- Blanks off the bow end of an underwater battery housing. Nothing passes through it.
- It lies on a flange of 80 mm diameter, with an open bore of 26.5 mm radius at the face.
- An O-ring of 2 mm cord lies in the flange's face at 29.5 mm radius.
- The flange has six M3 threads on 35 mm radius, 60° apart.
- Outside pressure is 1.0 MPa, in fresh or salt water. The seal must stay shut at the surface too.
- The housing slides through collars of 80 mm bore.
- One per vehicle, 300 vehicles a year.

This is a plate under pressure, and only its thickness is open. Supported at the edge of the bore, a 5 mm disc sees 1.24 x 1.0 x 26.5² / 5² = 35 MPa in the middle, about a seventh of the yield of 6061-T6. It bends in by about 0.04 mm there, too little to disturb the seal.

The O-ring's groove is in the flange, so this side stays flat and is simply faced. The disc is turned from a sawn blank, drilled and anodised.

The diameter is 80 mm, flush with the flange, so the collars still pass. Six 3.4 mm holes on 35 mm radius lie outside the O-ring, and their screws need no seals. The rim's edges are broken by 0.5 mm.

CAD program (OpenSCAD, mm):

```openscad
// Battery front cap.

$fn = 96;

BOLTS = 6;
PACK_R = 40;
PACK_CAP = 5;
PACK_BOLT_R = 35;
CLEAR_M3 = 3.4;
EDGE = 0.5;
eps = 0.01;

module bolt_circle(r, count = BOLTS, first = 90) {
    for (k = [0 : count - 1])
        rotate([0, 0, first + 360 * k / count])
            translate([r, 0, 0])
                children();
}

// The section of a round piece: (r, z) corners.
function plain_rim(r, z0, z1, edge = EDGE) =
    [[r - edge, z0], [r, z0 + edge], [r, z1 - edge], [r - edge, z1]];

r = PACK_R;
thickness = PACK_CAP;
bolt_r = PACK_BOLT_R;

difference() {
    rotate_extrude($fn = 360)
        polygon(concat([[0, 0]], plain_rim(r, 0, thickness), [[0, thickness]]));

    bolt_circle(bolt_r)
        translate([0, 0, -eps])
            cylinder(h = thickness + 2 * eps, d = CLEAR_M3);
}
```
